Three bare bars run up the back of a meter cabinet, one for each phase, and in a short circuit they try to fly apart. Design the insulating piece that holds them to each other and to the cabinet.

Take depths from the back sheet's inner face. Each bar is 40 mm wide and 8 mm thick, with its rear face at 80.5 mm; centres are 84 mm apart. The bars can be threaded in endwise. The back is 1.5 mm steel and must not take the fault's forces; it has an M6 thread 127 mm to either side of the middle bar.

A 100 kA fault peaks at 220 kA and parts the bars with 115 N/mm. Up to 152 mm of bar leans on one piece: 17.5 kN.

Stay within 103 mm of depth, 138 mm either side of the middle bar, and 35 mm along the bars. Yearly need: 6,000.

17.5 kN at 84 mm from the back is 1.5 kN m, which the sheet must not take, so the force has to close on itself. The bars pass through three closed windows in one tie, and what pushes one bar out pulls on the other. Beside each bar are two walls, 11 mm thick and 28 wide: 17,500 / (2 x 11 x 28) = 28 MPa.

The windows leave 0.3 mm round each bar. Between two bars an opening 22 mm long is cored out, which leaves walls of about 11 mm, like the rest, instead of one thick lump.

The stand below only keeps the tie in place, so it is light: a 4 mm web, a rib at each end and a 5 mm foot with a 7 mm hole at 127 mm on either side.

SMC, a glass-filled polyester, insulates and is strong enough. It is compression moulded, parted in the middle of the web, with draft both ways; a slide forms the hole in each ear.

The part in CadQuery (millimetres):

```python
"""Riser support.

X is the depth from the back sheet's outer face, so the brief's datum, the inner face, is at X = 1.5.
Y runs across the bars from the middle one, and Z along them from the middle of the web.
"""

import math
import cadquery as cq

T = 1.5  # thickness of the back sheet, on which the foot lies
BEND = 2 * T  # depth at which web and ribs start, inside the foot
SUPPORT_W = 28
SUPPORT_WALL = 4
EAR_T = 5
BAR_PLAY = 0.3
TIE_WALL = 11
TIE_END = 12
TIE_EAR = 10
BLOCK_PITCH = 84
M6_FREE = 7
RISER_W = 40
RISER_T = 8
RISER_D = 82
RISER_COUNT = 3
RISER_EAR = 127
DRAFT, ROOT_R = 1, 0.5  # degrees; how much further the ribs run into the tie than the web


def lean(height):
    """What the draft takes off a moulded wall of that height."""
    return height * math.tan(math.radians(DRAFT))


def rounded(size, places, r):
    return cq.Sketch().push(places).rect(*size).reset().vertices().fillet(r)


def tie_block(depths, length, ys=(0,), width=SUPPORT_W, r=1):
    """Full size at mid-width and narrowing toward both sides by the draft."""
    places = [(sum(depths) / 2, y) for y in ys]
    profile = rounded((depths[1] - depths[0], length), places, r)
    return cq.Workplane("XY").placeSketch(profile).extrude(width / 2, both=True, taper=DRAFT / 2)


def tie_windows(size, places):
    """Full size at both sides and narrowing toward mid-width by the draft."""
    profile = rounded([side + lean(SUPPORT_W / 2) for side in size], places, 0.9)
    return (
        cq.Workplane("XY", origin=(0, 0, -SUPPORT_W / 2))
        .placeSketch(profile)
        .extrude(SUPPORT_W / 2, taper=DRAFT / 2)
        .mirror("XY", union=True)
    )


def row(count, pitch):
    return [(k - (count - 1) / 2) * pitch for k in range(count)]


bars = row(RISER_COUNT, BLOCK_PITCH)
tie_half = bars[-1] + RISER_W / 2 + BAR_PLAY + TIE_END
rib_pitch = 2 * (tie_half - SUPPORT_WALL) - SUPPORT_WALL
stand_top = RISER_D - TIE_WALL / 2
wall = BAR_PLAY + TIE_WALL
bar_x = RISER_D + RISER_T / 2

# Foot, web and two end ribs under a tie
support = (
    tie_block((T, T + EAR_T), 2 * (RISER_EAR + TIE_EAR))
    .union(tie_block((BEND, stand_top), rib_pitch, width=SUPPORT_WALL))
    .union(tie_block((BEND, stand_top + ROOT_R), SUPPORT_WALL, row(2, rib_pitch)))
)
ear_holes = (
    cq.Workplane("YZ")
    .pushPoints([(-RISER_EAR, 0), (RISER_EAR, 0)])
    .circle(M6_FREE / 2)
    .extrude(2 * EAR_T, taper=DRAFT)
)
support = support.cut(ear_holes)

# The tie, closed round each bar
support = support.union(
    tie_block((RISER_D - wall, RISER_D + RISER_T + wall), 2 * tie_half, r=3)
).cut(
    tie_windows((RISER_T + 2 * BAR_PLAY, RISER_W + 2 * BAR_PLAY), [(bar_x, y) for y in bars])
)

# Cores between the bars
support = support.cut(
    tie_windows(
        (RISER_T, BLOCK_PITCH - RISER_W - 2 * TIE_WALL),
        [(bar_x, y) for y in row(2, BLOCK_PITCH)],
    )
)

result = support
```
